This is the stiff core of a right prosthetic foot. It takes the ankle's loads to a rubber sole. Measure from the back of the heel and up from the ground at the ball.

- Ankle seat: half-round, radius 13, axis across the foot at 76 mm, 52 high. Two 8 mm studs pass down through it, 22 apart.
- A 40 mm load plate bears underneath, at 23 high.
- Heel bumper: 24 mm across, at 38 mm, standing at 36 high.
- Stop pad on top: its underside falls from 46.5 high at 89 mm to 41.2 at 122. Two 4.1 mm pegs, 5 long, at 96 mm, 15 either side.
- Toe leaf below: five 3 mm screws between 139 and 154 mm, 13 mm deep.

Push-off puts 4.1 kN down at 105 mm and 1.3 kN up at 168. The bumper adds 1.6 kN at heel strike. Room: 12 to 180 mm, 58 wide. Mass 110 g at most. It gets wet. 3,000 a year.

Push-off bends the keel most at 105 mm: 1.3 kN × 63 mm = 82 N m. Maple, 54 mm wide and 21.5 thick there, sees 20 MPa along the grain, a fifth of its strength, and keeps the mass near 95 g.

It is routed from a block with the grain lengthwise. The underside is flat from 52 to 98 mm for the plate. It rises 5 degrees behind that and falls 4.5 ahead, gently enough for the grain to run through to the nose at 174 mm. Under the seat 16 mm of wood remain.

The stud holes are 8.5 mm, so the shanks pass freely. A round step of 33 mm leaves room for soft foam round the bumper, with about 12 mm of wood below it. Peg holes are 4 mm, for a press fit, and screw pilots 2.1. Open faces are sealed and painted against water.

The model, in build123d:

```python
"""Right keel."""

import functools
import math
from build123d import *

LENGTH = 250
HEEL_RISE = 10
RIM_Z = HEEL_RISE + 62
AXIS_Y = 76
TROUGH_R = 13
TROUGH_Z = 52
RAMP_ANGLE, DECK_ANGLE = 4, 14  # both fall away from the trough
POCKET_Y = AXIS_Y - 38
POCKET_Z = 36
SPOT_D, SPOT_DEPTH = 7, 0.5  # sunk in the middle of the floor under the bumper
HOLE_PITCH, HOLE_D = 22, 8.5  # two holes for the shanks of M6 studs
HOLES = [(side * HOLE_PITCH / 2, AXIS_Y) for side in (-1, 1)]
BOLT_D, SINK_D, SINK_Z = 10.5, 15, 34  # the left foot's keel only: one hole for M10, and its counterbore
KEEL_W, KEEL_NOSE_W, KEEL_TAIL_R, KEEL_NOSE_R, KEEL_POCKET_D = 54, 42, 20, 14, 33
KEEL_TAIL_Y, KEEL_TAPER_Y, KEEL_INSTEP_Y, KEEL_NOSE_Y = POCKET_Y - KEEL_TAIL_R, 116, 146, 174
KEEL_SEAT_Y, KEEL_SEAT_Z, KEEL_NOSE_Z = (52, 98), 23, 27  # the flat for the load plate; the top of the nose
KEEL_RISE, KEEL_FALL = 5, 4.5  # of the underside behind and ahead of that flat; so gentle that the grain runs through to the nose
KEEL_COVER = 4  # foam over it under the deck
KEEL_BLEND_R, KEEL_EDGE_R = 50, (6, 3)  # the strip bends round the nose's lower edge
PAD_Y = (AXIS_Y + TROUGH_R, 122)
PAD_T = (5.5, 8.5)
PEG_D = 4
PEG_L = 5
PEGS = [(-15, 96), (15, 96)]
STRIP_T = 3
PILOT_D = 2.1
PILOT_DEPTH = 13
SCREWS = [(-11, 139), (11, 139), (0, 146), (-11, 154), (11, 154)]
CHAMFER = 0.5
ON_Z = (Align.CENTER, Align.CENTER, Align.MIN)


def tan(degrees):
    return math.tan(math.radians(degrees))


def ramp_z(y):
    return TROUGH_Z - (y - AXIS_Y - TROUGH_R) * tan(RAMP_ANGLE)


def deck_z(y):
    return TROUGH_Z - (AXIS_Y - TROUGH_R - y) * tan(DECK_ANGLE)


def pad_z(y):
    """The underside of the front pad, which is the top of the keel."""
    share = (y - PAD_Y[0]) / (PAD_Y[1] - PAD_Y[0])
    return ramp_z(y) - PAD_T[0] - (PAD_T[1] - PAD_T[0]) * share


def seam_z(y):
    """The underside of the keel, which is the top of the sole."""
    return KEEL_SEAT_Z + max(KEEL_SEAT_Y[0] - y, 0) * tan(KEEL_RISE) - max(y - KEEL_SEAT_Y[1], 0) * tan(KEEL_FALL)


def under_seam():
    """All that lies under the keel's underside, seen from the side and carried on past heel and toes."""
    line = [(y, seam_z(y)) for y in (-KEEL_W, *KEEL_SEAT_Y, LENGTH + KEEL_W)]
    with BuildSketch() as side:
        Polygon((line[0][0], -RIM_Z), (line[-1][0], -RIM_Z), *reversed(line), align=None)
        fillet(side.vertices().sort_by_distance(line[2])[0], KEEL_BLEND_R)
    return side.sketch


def keel_profile():
    """The keel from the side: cut back over the heel cushion, flat at the nuts, and tapering to a nose at the ball."""
    below, nose, instep = under_seam(), (KEEL_NOSE_Y, KEEL_NOSE_Z), (KEEL_INSTEP_Y, pad_z(KEEL_INSTEP_Y))
    deck = [(y, deck_z(y) - KEEL_COVER) for y in (AXIS_Y, KEEL_TAIL_Y)]
    with BuildSketch() as side:
        Polygon((KEEL_TAIL_Y, 0), (KEEL_NOSE_Y, 0), nose, instep, (AXIS_Y, pad_z(AXIS_Y)), *deck, align=None)
        add(below, mode=Mode.SUBTRACT)
        fillet(side.vertices().sort_by_distance(instep)[0], KEEL_BLEND_R)
        fillet(side.vertices().sort_by_distance((KEEL_NOSE_Y, seam_z(KEEL_NOSE_Y)))[0], KEEL_EDGE_R[0])
        fillet(side.vertices().sort_by_distance(nose)[0], KEEL_EDGE_R[1])
        with Locations((AXIS_Y, TROUGH_Z)):
            Circle(TROUGH_R, mode=Mode.SUBTRACT)
    return side.sketch


def keel_plan():
    """The keel from above: round at the heel, widest under trough and pad, and with rounded corners at the nose."""
    corners = [(KEEL_TAIL_R - 1, KEEL_TAIL_Y - 1), (KEEL_W / 2, AXIS_Y - TROUGH_R), (KEEL_W / 2, KEEL_TAPER_Y), (KEEL_NOSE_W / 2, KEEL_NOSE_Y + 1)]
    with BuildSketch() as plan:
        Polygon(*corners, *[(-x, y) for x, y in reversed(corners)], align=None)
        fillet(plan.vertices().group_by(Axis.Y)[0], KEEL_TAIL_R)
        fillet(plan.vertices().group_by(Axis.Y)[-1], KEEL_NOSE_R)
    return plan.sketch


@functools.cache
def keel_blank():
    side, plan = keel_profile(), keel_plan()
    with BuildPart() as keel:
        extrude(Plane.YZ * side, amount=KEEL_W / 2, both=True)
        extrude(plan, amount=RIM_Z, mode=Mode.INTERSECT)
        with Locations((0, POCKET_Y, POCKET_Z)):
            Cylinder(KEEL_POCKET_D / 2, TROUGH_Z, align=ON_Z, mode=Mode.SUBTRACT)
    return keel.part


def bolt_holes(right):
    """Two in this keel, for a right foot. The left foot's keel has one with a counterbore instead, for a one-bolt ankle."""
    with BuildPart() as holes:
        with Locations(*[(x, y, KEEL_SEAT_Z) for x, y in (HOLES if right else [(0, AXIS_Y)])]):
            Cylinder((HOLE_D if right else BOLT_D) / 2, TROUGH_Z - KEEL_SEAT_Z, align=ON_Z)
        if not right:
            with Locations((0, AXIS_Y, SINK_Z)):
                Cylinder(SINK_D / 2, TROUGH_Z - SINK_Z, align=ON_Z)
    return holes.part


def strip_place():
    """The strip's middle plane, under the keel's nose."""
    return Pos(0, KEEL_SEAT_Y[1], KEEL_SEAT_Z) * Rot(-KEEL_FALL, 0, 0) * Pos(0, -KEEL_SEAT_Y[1], -STRIP_T / 2)


right = True

blank, holes = keel_blank(), bolt_holes(right)
with BuildPart() as keel:
    add(blank)
    add(holes, mode=Mode.SUBTRACT)
    with Locations((0, POCKET_Y, POCKET_Z - SPOT_DEPTH)):
        Cylinder(SPOT_D / 2, SPOT_DEPTH, align=ON_Z, mode=Mode.SUBTRACT)
    with Locations(*[(x, y, pad_z(y) - PEG_L - CHAMFER) for x, y in PEGS]):
        Cylinder(PEG_D / 2, 2 * PEG_L, align=ON_Z, mode=Mode.SUBTRACT)
    with Locations(*[strip_place() * Pos(x, y) for x, y in SCREWS]):
        Cylinder(PILOT_D / 2, PILOT_DEPTH + STRIP_T / 2, align=ON_Z, mode=Mode.SUBTRACT)

result = keel.part
```
